Design the cantilever that carries a welding torch's post on a tilting head. It starts at a vertical steel plate 58 mm wide, to which it is welded, and holds a welded socket of 42 mm outside diameter on its top face, 225 mm out. Post, fittings and torch weigh about 4 kg; with the head tilted to vertical they bend the arm with 16 N m, and the torch, 490 mm up the post, should move less than 1 mm from that. A separate strip, 44 mm wide, will be welded in along the underside to take twist. From the post's axis there is 32 mm of free width toward a motor and 40 mm toward the frame. Spatter falls on it; 1,000 a year.

Stiffness governs, as the stress is low. A channel folded from 3 mm sheet, 50 mm wide and 28 mm deep, has a second moment of area of about 22,600 mm⁴. Under 16 N m it turns 16,000 x 225 / (210,000 x 22,600) = 0.0008 rad, which moves the torch 0.4 mm.

The 50 mm width leaves 4 mm on each side of the socket for its weld, which there runs onto the rounded bend, stays inside the free width, and gives exactly 44 mm between the walls for the closing strip. The flat side is on top, where the socket needs a seat and where spatter then cannot collect. The length is 255 mm, so the web runs 9 mm past the socket and the weld can go all the way round.

S235, laser cut and folded, needs two equal bends and no tool of its own. The lower corners at the free end are rounded 8 mm.

The part in OpenSCAD (millimetres):

```openscad
// Torch arm.

$fn = 96;

ARM_W = 50;
ARM_H = 28;
ARM_T = 3;
ARM_L = 255;
END_R = 8;

eps = 0.01;

// Upright outline with its top edge on y = 0 and its two top corners rounded.
module arch(w, h, r) {
    hull() {
        translate([-w / 2, -h]) square([w, h - r]);
        for (x = [-w / 2 + r, w / 2 - r])
            translate([x, -r]) circle(r);
    }
}

// Sheet bent round the outside corners; the inside radius is one thickness.
module folded(w, h, t, l) {
    rotate([90, 0, 0])
        linear_extrude(l)
            difference() {
                arch(w, h, 2 * t);
                translate([0, -t]) arch(w - 2 * t, h - t + eps, t);
            }
}

// Rounds the lower corners of both flanges at the far end.
module end_rounding() {
    translate([-ARM_W / 2 - eps, -ARM_L, -ARM_H])
        rotate([90, 0, 90])
            linear_extrude(ARM_W + 2 * eps)
                difference() {
                    translate([-eps, -eps]) square(END_R + eps);
                    translate([END_R, END_R]) circle(END_R);
                }
}

difference() {
    folded(ARM_W, ARM_H, ARM_T, ARM_L);
    end_rounding();
}
```
